- Seals the passage of three power leads and six thin sensor leads from a motor's housing up into its terminal box, through a duct of moving, dusty air. IP54.
- Zero is the housing's flat top. The opening there is 64 x 154 with corners of radius 9 and sharp metal edges, above and below. The housing's wall is 10 thick at the opening's middle and 13.5 at its long sides.
- The flat underside of the box lies at 19.
- Round it, the air jacket has an opening 77 x 167, in a wall that lies from 13 to 17.
- The power leads are 15 mm thick, side by side at 16 mm pitch. The sensor leads are 1.4 mm thick and run beside them. All may rub on the edges.
- Housing up to 105 °C, for years, without taking a set.
- 300 a year.

Years of squeeze at 105 °C point to silicone. It is pressed in a two-part mould, simple enough for 300 a year.

The collar stands 22.5 mm high when free. The box pushes it down to 19, a squeeze of 3.5 mm or 16%, which takes up tolerances on both faces. Its outside is 6 mm larger than the opening all round. That leaves 0.5 mm to the jacket's opening at the foot, and with the taper 0.7 to 0.8 mm where the jacket's wall lies. The jacket only stops the upper part from leaning outward. In the duct below it the collar's wall is free and bulges by about 1 mm, but at some 7 mm thick and 19 high it is too stout to buckle.

Below the seat a lip 2 mm thick reaches 4 mm into the opening. It locates the collar and covers the opening's upper edge. The lower edge, 6 mm or more below the lip, stays bare, and the leads pass it first. A deeper lip wouldn't save them, as they are drawn up through the opening before the collar goes on. The upper edge is still bare then too. So the housing's designer is asked to round both edges to 1 mm all round, before the stator goes in; the collar alone doesn't guard the leads there. The rounding leaves the collar 5 of its 6 mm of seat outside the opening. Inside the lip 60 mm of width is left for power leads that take 47. The sensor leads take 3 of the 6.5 mm beside them.

The mould parts at the step between lip and wall. The outside tapers by 1° and the inside by 2°, so the wall is nearly 8 mm thick at the housing and under 7 at the top.

The part in FreeCAD (millimetres):

```python
"""Lead collar. Stands on the housing round the lead opening, with a lip that covers the opening's upper edge; drawn at its free height, with z = 0 on the housing's flat top."""

import math

import FreeCAD as App
import Part
from FreeCAD import Vector

FLANGE = 320
DRAFT = 1
LEAD_WINDOW_W, LEAD_WINDOW, LEAD_WINDOW_R = 64, (386, 540), 9
JACKET = 354
HEIGHT = JACKET / 2
TAIL_SPACER = (8.4, 24, 2)
BOX_LEVEL = HEIGHT + TAIL_SPACER[2]
COLLAR_WALL, COLLAR_LIP, COLLAR_SQUEEZE = 6, (2, 4), 3.5


def window(start, end, grow=0, z=0):
    """The lead opening between two places along y, grown all round."""
    x, r = LEAD_WINDOW_W / 2 + grow, LEAD_WINDOW_R + grow
    y0, y1 = start - grow, end + grow
    up = Vector(0, 0, 1)
    return Part.Wire([
        Part.makeLine(Vector(x, y0 + r, z), Vector(x, y1 - r, z)),
        Part.makeCircle(r, Vector(x - r, y1 - r, z), up, 0, 90),
        Part.makeLine(Vector(x - r, y1, z), Vector(-x + r, y1, z)),
        Part.makeCircle(r, Vector(-x + r, y1 - r, z), up, 90, 180),
        Part.makeLine(Vector(-x, y1 - r, z), Vector(-x, y0 + r, z)),
        Part.makeCircle(r, Vector(-x + r, y0 + r, z), up, 180, 270),
        Part.makeLine(Vector(-x + r, y0, z), Vector(x - r, y0, z)),
        Part.makeCircle(r, Vector(x - r, y0 + r, z), up, 270, 360),
    ])


COLLAR_H = BOX_LEVEL - FLANGE / 2 + COLLAR_SQUEEZE

half, (lip, depth) = (LEAD_WINDOW[1] - LEAD_WINDOW[0]) / 2, COLLAR_LIP

top_grow = COLLAR_WALL - COLLAR_H * math.tan(math.radians(DRAFT))
collar = Part.makeLoft([window(-half, half, COLLAR_WALL), window(-half, half, top_grow, COLLAR_H)], True, True)
collar = collar.fuse(Part.Face(window(-half, half)).extrude(Vector(0, 0, -depth)))

top_grow = -lip + (COLLAR_H + depth) * math.tan(math.radians(2))
opening = Part.makeLoft([window(-half, half, -lip, -depth), window(-half, half, top_grow, COLLAR_H)], True, True)
collar = collar.cut(opening).removeSplitter()

result = collar
Part.show(result)
```
